Please design the pinion that drives a robot's shoulder wheel. The wheel has 80 teeth, module 4, 20° pressure angle, is 40 mm wide and of nitrided steel; the centre distance is 220 mm, and an eccentric bush round the reducer shifts it by up to 0.2 mm either way to set the play.

The pinion sits on a reducer's output flange, whose face is the datum. The flange has a spigot of 39.96 mm, 6 mm high. On a 78 mm circle are ten equal places: nine M10 threads, 20 mm deep, and one 12 mm dowel that stands 20 mm proud. The wheel lies from 2 to 42 mm off the face. There is room to 48 mm, and the pinion goes in through a 148 mm bore.

Torque on the pinion is 640 N m rated and 1,780 N m peak, reversing, at about 60 rpm in oil. Play must stay small, since the robot's reach magnifies it. We need 800 a year.

A centre distance of 220 mm with 80 teeth of module 4 leaves 30 teeth, 128 mm over the tips. I make it 44 mm wide, so it overlaps the wheel by 2 mm at each side.

At peak the teeth carry 1,780/0.060 = 29.7 kN, too much for soft flanks. Case-hardening would distort them and call for tooth grinding. So I hob them to size in tempered 31CrMoV9 and nitride them, then grind the 40 mm bore true to the teeth. Hobbing and nitriding leave the teeth's thickness a few hundredths uncertain, which the eccentric bush makes good.

The spigot alone centres the pinion. Nine M10 screws of class 12.9 at 39 mm radius, with 45 kN each and friction of 0.15, grip with 2,370 N m. Their heads are sunk 11 mm into the free face, and 7 mm of metal stays between the counterbores and the tooth roots.

That grip beats the peak torque, but the teeth also push the pinion sideways, with 29.7/cos 20° = 31.6 kN. Where the two add up, a screw must hold 5.1 + 3.5 = 8.6 kN, and bare steel grips with only 45 x 0.15 = 6.75 kN. So a diamond-coated friction disc, 0.1 mm thick and with the same holes, must go between pinion and flange. At a friction of 0.4 each screw then grips with 18 kN.

The dowel only backs the screws. It enters a blind slot, 12.04 mm wide and 21 mm deep, that is longer radially, so it can't fight the spigot.

The model, in FreeCAD:

```python
"""Main pinion. The flange's face is at z = 246, and distances off it count toward -Z."""

import FreeCAD as App
import Part
from FreeCAD import Vector
import math

CLEAR = {3: 3.4, 4: 4.5, 5: 5.5, 6: 6.6, 8: 9, 10: 11, 12: 13.5, 16: 17.5}
COUNTERBORE = {4: 7.5, 5: 10, 6: 11, 8: 15, 10: 18, 12: 20, 16: 26}
FIT = 0.04  # how much wider the slot is than its dowel


def sin(a):
    return math.sin(math.radians(a))


def cos(a):
    return math.cos(math.radians(a))


def polar(r, a, z=0):
    return Vector(r * cos(a), r * sin(a), z)


def circle_of(d, count, start=90):
    return [polar(d / 2, start + 360 * k / count) for k in range(count)]


def dowel_slot(d, at, z0, z1):
    """A slot for a dowel on the X axis, longer along the line to the centre."""
    r = (d + FIT) / 2
    x0, x1 = at.x - 1, at.x + 1
    wire = Part.Wire([
        Part.LineSegment(Vector(x0, -r, z0), Vector(x1, -r, z0)).toShape(),
        Part.Arc(Vector(x1, -r, z0), Vector(x1 + r, 0, z0), Vector(x1, r, z0)).toShape(),
        Part.LineSegment(Vector(x1, r, z0), Vector(x0, r, z0)).toShape(),
        Part.Arc(Vector(x0, r, z0), Vector(x0 - r, 0, z0), Vector(x0, -r, z0)).toShape(),
    ])
    return Part.Face(wire).extrude(Vector(0, 0, z1 - z0))


class Spur:
    def __init__(self, module, teeth, z0, z1, backlash=0.03):
        self.module = module
        self.teeth = teeth
        self.z0 = z0
        self.z1 = z1
        self.backlash = backlash

    @property
    def tip(self):
        return self.module * (self.teeth + 2)


def involute(a):
    return math.tan(math.radians(a)) - math.radians(a)


MAIN_PINION = Spur(4, 30, 202, 246, 0.02)
PINION_BORE = 40
PINION_BORE_CHAMFER = 0.5
PINION_DOWEL_AT, *PINION_HOLES = circle_of(78, 10, 0)
PINION_DOWEL = (12, 36)
PINION_SLOT_DEPTH = 21
PINION_SCREWS = (10, 213, PINION_HOLES, 33, 11)  # size, seat, places, grip, sunk


def blank(gear, bore, chamfer):
    height = gear.z1 - gear.z0
    base = Vector(0, 0, gear.z0)
    ring = Part.makeCylinder(gear.tip / 2, height, base).cut(Part.makeCylinder(bore / 2, height, base))
    rims = [e for e in ring.Edges
            if isinstance(e.Curve, Part.Circle) and abs(e.Curve.Radius - bore / 2) < 1e-6]
    return ring.makeChamfer(chamfer, rims)


def clearance(d, seat, points, grip, sunk):
    """Holes for screws whose heads are sunk below the seat and whose threads point along +Z."""
    holes = []
    for p in points:
        at = Vector(p.x, p.y, seat)
        shank = Part.makeCylinder(CLEAR[d] / 2, grip + 0.5, at)
        head = Part.makeCylinder(COUNTERBORE[d] / 2, sunk, at - Vector(0, 0, sunk))
        holes.append(shank.fuse(head))
    return holes


def spur_teeth(gear):
    """The gaps, leaving a tooth on +Y. Flanks are drawn as arcs and roots sharp; the hob gives the true involute and the root's radius."""
    m, z = gear.module, gear.teeth
    pitch, root = m * z / 2, m * (z / 2 - 1.25)
    base = pitch * cos(20)
    outer = pitch + 1.05 * m

    def half(r):
        return math.degrees((math.pi * m / 2 + gear.backlash) / (2 * pitch) - involute(20)
                            + involute(math.degrees(math.acos(min(1, base / r)))))

    def flank(r, side):
        return polar(r, side * half(r), gear.z0)

    gap = Part.Face(Part.Wire([
        Part.Arc(flank(root, -1), polar(root, 0, gear.z0), flank(root, 1)).toShape(),
        Part.LineSegment(flank(root, 1), flank(base, 1)).toShape(),
        Part.Arc(flank(base, 1), flank(pitch, 1), flank(outer, 1)).toShape(),
        Part.Arc(flank(outer, 1), polar(outer, 0, gear.z0), flank(outer, -1)).toShape(),
        Part.Arc(flank(outer, -1), flank(pitch, -1), flank(base, -1)).toShape(),
        Part.LineSegment(flank(base, -1), flank(root, -1)).toShape(),
    ])).extrude(Vector(0, 0, gear.z1 - gear.z0))
    return [gap.rotated(Vector(0, 0, 0), Vector(0, 0, 1), 90 + (k + 0.5) * 360 / z) for k in range(z)]


pinion = blank(MAIN_PINION, PINION_BORE, PINION_BORE_CHAMFER)
pinion = pinion.cut(clearance(*PINION_SCREWS))
pinion = pinion.cut(dowel_slot(PINION_DOWEL[0], PINION_DOWEL_AT, MAIN_PINION.z1 - PINION_SLOT_DEPTH, MAIN_PINION.z1))
pinion = pinion.cut(spur_teeth(MAIN_PINION))

result = pinion.removeSplitter()
Part.show(result)
```
